A hand lever locks a drone's folding arm open. Measure x along the arm from its joint face and y sideways from its axis. The lever turns on a 5 mm pin at x = 30, y = 44, in a 28.6 mm slot of the arm's 58 mm round sleeve. It hooks a fixed 8 mm catch pin at x = -14, y = 43, and must snap over it as the arm swings open. The pin's neck is eccentric and is turned at assembly to take up play, up to 0.5 mm either way along x. An 8 mm spring at x = 10 pushes outward from y = 27.5 and is 17.5 mm long when fitted. A safety trigger, a 3.4 mm plate, shares the pivot and reaches the same catch pin, with its own spring at x = 42. The hook holds about 2.4 kN in hover and 6 kN for seconds at full thrust. Gloved hands lift it, in spray and dust. Yearly number: 1,600.

A slot for the trigger, two spring seats and a curved hook make slow milling, so at 1,600 a year I cast the lever in A356 and ream only the pivot.

The hook passes inside the catch pin and reaches 4 mm past its centre. The pull runs 1 mm inside the pivot's centre, so load turns the hook further shut. A ramp of about 38° on the nose lets the pin push the hook aside as the arm opens. The heel rests on the sleeve and keeps the ramp in the pin's path.

The body is 28 mm high, to spread the load along the pin. The tail runs 108 mm behind the pivot, thins toward its end and has a grip slot.

The neck beside the catch pin is the weak place, for it lies off the line of pull. At 7.7 mm thick it would see a little over 200 MPa at 6 kN, about the alloy's usual yield in T6 and a quarter above the 165 MPa that it is sure to reach. So I make it 10.7 mm thick, with the hook's inner face at y = 28, and round the corner beside the catch pin, where the neck meets the bend behind it, to 5 mm. 6 kN then brings about 130 MPa in the neck and 140 MPa in the bend, and hover brings 40% of that. The corner under the hook is rounded to 3 mm, which still clears the pin. The lever opens about 12° before it meets the sleeve, and the hook is clear of the pin at 10°. These sums are for plain bending and leave out the higher stress right at the corners, so a proof load must still confirm the hook.

The part in build123d (millimetres):

```python
"""Latch lever. The hook pulls on a line just inside the pivot, so that load draws it shut. The heel rests on the sleeve, so that the catch pin meets the ramp. The lever's side of the arm is at negative y here, and z = 0 is its middle height."""

import math
from collections import namedtuple
from build123d import *

PITCH = {3: 0.5, 4: 0.7, 5: 0.8, 6: 1, 8: 1.25}
SLEEVE_D = 58
CATCH_AT = (-14, -43)
CATCH_D = 8
LEVER_AT = (30, -44)
LEVER_PIN_D = 5
LEVER_H = 28
SPRING_X = (10, 42)
SPRING_D = 8
SPRING_SEAT = -27.5
SPRING_FITTED = 17.5
SPRING_END = SPRING_SEAT - SPRING_FITTED
HOOK_FACE, HOOK_REACH, LEVER_END = CATCH_AT[0] - CATCH_D / 2 - 0.03, 4, 138
TRIGGER_SLOT = 4
DOWN = (0, 0, -1)
Bore = namedtuple("Bore", "at along d depth kind", defaults=["drill"])     # kind: drill, flat, ream or tap (then d and depth are the thread's)


def facing(at, out):
    return Plane(Vector(at), z_dir=Vector(out)).location


def outline(points, radius=0):
    """A face through (x, y) or (x, y, corner radius)."""
    corners = [p[:2] for p in points]
    turning = sum(a[0] * b[1] - a[1] * b[0] for a, b in zip(corners, corners[1:] + corners[:1]))
    with BuildSketch(mode=Mode.PRIVATE) as sketch:
        Polygon(*(corners if turning > 0 else corners[::-1]), align=None)
        for x, y, *own in points:
            if r := own[0] if own else radius:
                fillet(sketch.vertices().sort_by_distance((x, y, 0))[0], r)
    return sketch.sketch.face()


def post(at, along, d, length, draft=0):
    end = d / 2 - length * math.tan(math.radians(draft))
    plane = Plane(Vector(at), z_dir=Vector(along))
    return Solid.make_cone(d / 2, end, length, plane) if draft else Solid.make_cylinder(d / 2, length, plane)


def block(xs, ys, zs):
    return Solid.make_box(*(abs(b - a) for a, b in (xs, ys, zs)), Plane((min(xs), min(ys), min(zs))))


def pilot(bore):
    """Diameter and depth of the drill under a thread."""
    return round(bore.d - PITCH[bore.d] + 0.01, 1), bore.depth + 2 * PITCH[bore.d]


def drilled(bores):
    """What drills, reamers and taps take out."""
    cuts = []
    for bore in bores:
        d, depth = pilot(bore) if bore.kind == "tap" else (bore.d, bore.depth)
        thread = [(bore.d / 2, bore.depth), (d / 2, bore.depth)] if bore.kind == "tap" else []
        point = 0.3 * d * (bore.kind != "flat")
        profile = [(0, -0.5), (bore.d / 2, -0.5), *thread, (d / 2, depth), (0, depth + point)]
        cuts.append(facing(bore.at, bore.along) * Solid.revolve(Face(Wire.make_polygon([(r, 0, z) for r, z in profile])), 360, Axis.Z))
    return cuts


LEVER_BORES = [Bore((*LEVER_AT, LEVER_H / 2), DOWN, LEVER_PIN_D + 0.1, LEVER_H + 1, "ream")]


def lever_slots():
    """Open to the outside: the trigger's slot and a grip in the tail."""
    half = TRIGGER_SLOT / 2
    with BuildPart(mode=Mode.PRIVATE) as slots:
        add([block(xs, (-60, floor), (-half, half)) for xs, floor in (((-35, -12), -39.4), ((-12, 21), SPRING_END + 0.1), ((21, 55), -20), ((55, 68), -34))])
        with BuildSketch(Plane.XZ.offset(32)), Locations((LEVER_END - 13, 0)):
            SlotOverall(16, 5)
        extrude(amount=10)
    return slots.part


bores = LEVER_BORES

throat, tip, heel = CATCH_AT[1] + CATCH_D / 2 + 0.3, CATCH_AT[1] - HOOK_REACH, -SLEEVE_D / 2
with BuildPart() as lever:
    plan = [(-32, -37.5, 1), (-20, tip, 1), (HOOK_FACE, tip, 0.6), (HOOK_FACE, throat, 3), (-9, throat, 5), (-2, -51, 4), (49, -51, 10), (64, -40, 10), (LEVER_END, -34, 2),
            (LEVER_END, -28, 2), (64, heel), (53, heel, 2), (49, -39, 1), (-0.5, -39, 2), (-6.5, -28, 1), (-26, -28, 3)]      # the neck beside the catch pin is 10.7 mm thick
    extrude(outline(plan), LEVER_H / 2, both=True)
    taper = [(-35, LEVER_H / 2), (42, LEVER_H / 2), (62, 7), (LEVER_END + 3, 5)]
    extrude(Plane.XZ * outline(taper + [(x, -z) for x, z in reversed(taper)]), 60, mode=Mode.INTERSECT)
    add([lever_slots(), *[post((x, SPRING_END, 0), (0, 1, 0), SPRING_D + 1, 12, -6) for x in SPRING_X]], mode=Mode.SUBTRACT)
    if bores:
        add(drilled(bores), mode=Mode.SUBTRACT)

result = lever.part
```
